A small drone shows a white light at its nose, and this part is the window in front of the lamps.

Datum: the foremost point of the nose, at the seam between the shells. Sizes in mm.

- The opening in the upper shell is 22 wide and 3.5 high, and the lower shell's edge is its floor. The nose is curved in plan with a radius of 57.
- The shell's inner face lies at most 2.7 behind the datum, out to 12.2 either side of the middle.
- Two posts for the lamp board stand 3.85 behind the datum. The board's face is at 6.2.
- The part goes in from above before the upper shell closes over it. It must then be held both ways without further work.
- It should follow the nose's curve and stand no further forward.
- Knocks by hand and against furniture; dry use.
- 100,000 a year.

Light has to pass and fingers will knock it, so the lens is moulded in polycarbonate, which is tougher than acrylic.

The visible bar is 21.8 x 3.4 mm, which leaves 0.1 mm at each end and above. Its front is swept round the nose's own centre and sits 0.1 mm behind the datum. Over its height it bulges 0.4 mm with a flat back, so it gathers the light a little in height.

A flange 1 mm thick does the holding. It is 24.4 mm wide and 4.3 mm high, so it hooks 1.2 mm behind the shell at each end and 0.8 mm above the opening. It lies from 2.75 to 3.75 mm behind the datum, with at least 0.05 mm to the wall in front and 0.1 mm to the posts behind. Closing the shells traps it, without glue or screws. The flange is hidden, so its end can take the gate and its front edge the parting line.

The part in CadQuery (millimetres):

```python
"""Nose lens. A plano-convex bar in the notch of the nose; its flange lies between the shell's wall and the light board's posts.

x runs toward the drone's tail and z up; the brief's datum is at (-84, 0, 33.5)."""

import cadquery as cq

SPLIT = 33.5  # seam between the two shells
NOSE_X, NOSE_R = -84, 57
NOSE_LENS = (22, 3.5)
LENS_CROWN = 0.4
LENS_FLANGE_X = -81.25

width, high = NOSE_LENS[0] - 0.2, NOSE_LENS[1] - 0.1
face, back = NOSE_X + 0.1, LENS_FLANGE_X + 1

bar = cq.Workplane("XY", origin=(back - 6, 0, SPLIT - 1)).box(6, width, high + 2, centered=(False, True, False))
flange = cq.Workplane("XY", origin=(back - 1, 0, SPLIT)).box(1, width + 2.6, high + 0.9, centered=(False, True, False))

lens = (
    cq.Workplane("XZ")
    .moveTo(face + LENS_CROWN, SPLIT)
    .threePointArc((face, SPLIT + high / 2), (face + LENS_CROWN, SPLIT + high))
    .lineTo(back + 1, SPLIT + high)
    .lineTo(back + 1, SPLIT)
    .close()
    .revolve(360, (NOSE_X + NOSE_R, 0, 0), (NOSE_X + NOSE_R, 1, 0))
    .intersect(bar)
    .union(flange)
)

result = lens
```
